A benchtop machine's control panel is black-painted steel. This part lies over it and sets off the five controls. Positions are in mm, x to the right from the edge of the die door and z up from the bench.

- **Panel:** runs back from a crease at z 33, at 9° upward and 5° downward, with an outer radius of 3.2 at the crease. It spans z 10 to 108.8, and the next opening begins at x 159.5.
- **Counter:** x 34, z 88.5; cut-out 45 × 22.5, bezel 48 × 24.
- **Rocker switch:** x 104, z 86; cut-out 22.2 × 30.4, bezel 25 × 32.
- **Latches of both:** measure 46.1 over the counter's width and 31.3 over the rocker's height, and grip 2.3 at most, of which the steel takes 2.
- **Round controls:** breaker 10 at x 74.5, z 88; button 16 at x 33, z 53; lamp 8 at x 104, z 53.
- **Conditions:** indoors, up to 35 °C. 1,500 are needed a year.

The latches decide the thickness. They grip 2.3 mm and the steel takes 2, so the skin may be 0.3 mm at most. I use 0.25 mm adhesive PET film. It is cut by laser, so there is no die to pay for, and warmed over the crease to an inside radius of 3.2 mm, which matches the steel.

The film is 128 mm wide and runs from z 14 to 108. It starts 1 mm from the die door and takes in all five controls.

The openings for counter and rocker are 46.1 × 23.6 and 23.3 × 31.3 mm, as long as these parts measure over their latches. The latches therefore pass the film before the steel squeezes them in, and don't tear its edge. Both bezels still cover the openings, by 0.2 mm at the closest, above and below the counter. The round controls have no latches, so their holes are only 0.2 mm over size.

CAD program (CadQuery, mm):

```python
"""Overlay.

x = 0 is the film's middle, 65 to the right of the die door's edge; y = 0 is the crease, and z is up from the bench.
The places below count x from a plane 176 to the right of that edge, so the counter's -142 is the brief's 34.
"""

import math
import cadquery as cq

CHASSIS_T = 2
BEND_R = 1.2
CREASE_Z, PANEL_LEAN, APRON_LEAN = 33, 9, 5
FILM_T = 0.25
OVERLAY_X, OVERLAY_W, OVERLAY_Z = -111, 128, (14, 108)
COUNTER_AT, COUNTER_CUT = (-142, 88.5), (45, 22.5)
BREAKER_AT, BREAKER_D = (-101.5, 88), 10
ROCKER_AT, ROCKER_CUT = (-72, 86), (22.2, 30.2)
BUTTON_AT, BUTTON_D = (-143, 53), 16
LAMP_AT, LAMP_D = (-72, 53), 8
HOLE_PLAY = 0.2
SNAP = 0.55


def tan(angle):
    return math.tan(math.radians(angle))


def cos(angle):
    return math.cos(math.radians(angle))


def sin(angle):
    return math.sin(math.radians(angle))


def front(z):
    """The point (y, z) of the front wall's outer face at height z."""
    return ((z - CREASE_Z) * tan(PANEL_LEAN if z > CREASE_Z else -APRON_LEAN), z)


def before(point, lean, out):
    """The point (y, z) that far before a wall with that lean."""
    return (point[0] - out * cos(lean), point[1] + out * sin(lean))


def on_panel(x, z):
    """That place on the panel's workplane: x to the right, y up the slope from the crease."""
    return (x - OVERLAY_X, (z - CREASE_Z) / cos(PANEL_LEAN))


bottom, crease, top = front(OVERLAY_Z[0]), front(CREASE_Z), front(OVERLAY_Z[1])
outer_crease = before(crease, (PANEL_LEAN - APRON_LEAN) / 2, FILM_T / cos((PANEL_LEAN + APRON_LEAN) / 2))

# the film, bent around the chassis
overlay = (
    cq.Workplane("YZ")
    .polyline([
        bottom,
        crease,
        top,
        before(top, PANEL_LEAN, FILM_T),
        outer_crease,
        before(bottom, -APRON_LEAN, FILM_T),
    ])
    .close()
    .extrude(OVERLAY_W / 2, both=True)
    .edges(cq.selectors.NearestToPointSelector((0, *crease)))
    .fillet(BEND_R + CHASSIS_T)
    .edges(cq.selectors.NearestToPointSelector((0, *outer_crease)))
    .fillet(BEND_R + CHASSIS_T + FILM_T)
)

# the openings, square to the panel
panel = cq.Plane(origin=(0, *crease), xDir=(1, 0, 0), normal=(0, -cos(PANEL_LEAN), sin(PANEL_LEAN)))
for at, (width, height) in ((COUNTER_AT, COUNTER_CUT), (ROCKER_AT, ROCKER_CUT)):
    overlay = overlay.cut(
        cq.Workplane(panel)
        .center(*on_panel(*at))
        .rect(width + 2 * SNAP, height + 2 * SNAP)
        .extrude(CHASSIS_T, both=True)
    )
for at, d in ((BREAKER_AT, BREAKER_D), (BUTTON_AT, BUTTON_D), (LAMP_AT, LAMP_D)):
    overlay = overlay.cut(
        cq.Workplane(panel)
        .center(*on_panel(*at))
        .circle((d + HOLE_PLAY) / 2)
        .extrude(CHASSIS_T, both=True)
    )

result = overlay
```
